The downstream end of an inline gas filter needs closing, 1,200 times a year. Take the weld seam with the filter's shell as zero and measure downstream.

The shell is 23 mm outside and 19 mm inside, butt-welded. A porous element 16 mm across reaches 7.5 mm past the seam into your piece. It is closed at that end and held only at the other, so it mustn't touch anything. Gas comes along the gap around it and must leave through a 12.7 × 10.2 mm tube, butt-welded at 37.5 mm by an orbital head. Don't throttle the flow on the way.

The filter is rated for 207 bar, in argon, helium, nitrogen or oxygen. Nothing may trap gas or shed particles.

Both ends copy the walls they weld to: 23 × 19 mm at the seam and 12.7 × 10.2 mm at the tube. The 19 mm bore keeps the 1.5 mm gap round the element, which has 82 mm², as much as the tube's bore. It runs 15.5 mm deep, so 8 mm stays free beyond the element's end for the gas to turn into the outlet.

The end wall is 7 mm thick. At 207 bar the 2 mm side wall has 20.7 × (11.5² + 9.5²) / (11.5² − 9.5²) = 110 MPa at its bore, and annealed 316L yields at 170 MPa. Beyond the end wall, 15 mm of tube-sized stub gives the welding head room.

It is one piece of 316L turned from hexagon bar, so there is no extra seam. A band of the hexagon, 23.8 mm across flats and 11 mm long, is left on the outside. Electropolishing smooths the inside.

The model, in build123d:

```python
"""Filter outlet cap."""

from math import cos, radians
from build123d import *

TUBE, TUBE_BORE = 12.7, 10.2  # 1/2 inch tube
SHELL = 23
FILTER_AF = 23.8
FILTER_HEX_AT = 32.5
FILTER_HEX_LONG = 11
FILTER_END = 45
OUTLET_SEAM = 22.5
FILTER_STUB_END = 60
SHELL_BORE = 19


def rod(d, z0, z1, mode=Mode.ADD):
    with Locations((0, 0, (z0 + z1) / 2)):
        Cylinder(d / 2, abs(z1 - z0), mode=mode)


def bore(d, z0, z1):
    rod(d, z0, z1, Mode.SUBTRACT)


def rounds(piece, *circles):
    """The round edges on the axis that are given as (diameter, height)."""
    edges = piece.edges().filter_by(GeomType.CIRCLE)
    return [e for e in edges for d, z in circles if abs(2 * e.radius - d) < 1e-3 and (e.arc_center - (0, 0, z)).length < 1e-3]


def bevel(piece, size, *circles):
    chamfer(rounds(piece, *circles), size)


def hexagon(af, z0, z1, ends=(1, 1), slope=0.58):
    """A hexagon with its corners turned off at the chosen ends."""
    corner, r = af / cos(radians(30)) / 2, af / 2 - 0.2
    run = [(corner + 0.1 - r) * slope * end for end in ends]
    with BuildPart() as nut:
        with BuildSketch(Plane.XY.offset(z0)):
            RegularPolygon(corner, 6)
        extrude(amount=z1 - z0)
        with BuildSketch(Plane.XZ):
            Polygon((0, z0), (r, z0), (corner + 0.1, z0 + run[0]), (corner + 0.1, z1 - run[1]), (r, z1), (0, z1), align=None)
        revolve(mode=Mode.INTERSECT)
    return nut.part


def filter_cap(piece, seam):
    """The outside of an end cap; z is measured from the filter's middle."""
    rod(SHELL, seam, FILTER_END)
    rod(TUBE, FILTER_END, FILTER_STUB_END)
    bevel(piece, 1, (SHELL, FILTER_END))
    add(hexagon(FILTER_AF, FILTER_HEX_AT, FILTER_HEX_AT + FILTER_HEX_LONG, slope=1.6))


with BuildPart() as cap:
    filter_cap(cap, OUTLET_SEAM)
    bore(SHELL_BORE, 0, FILTER_HEX_AT + FILTER_HEX_LONG / 2)
    bore(TUBE_BORE, 0, FILTER_STUB_END)

result = cap.part
```
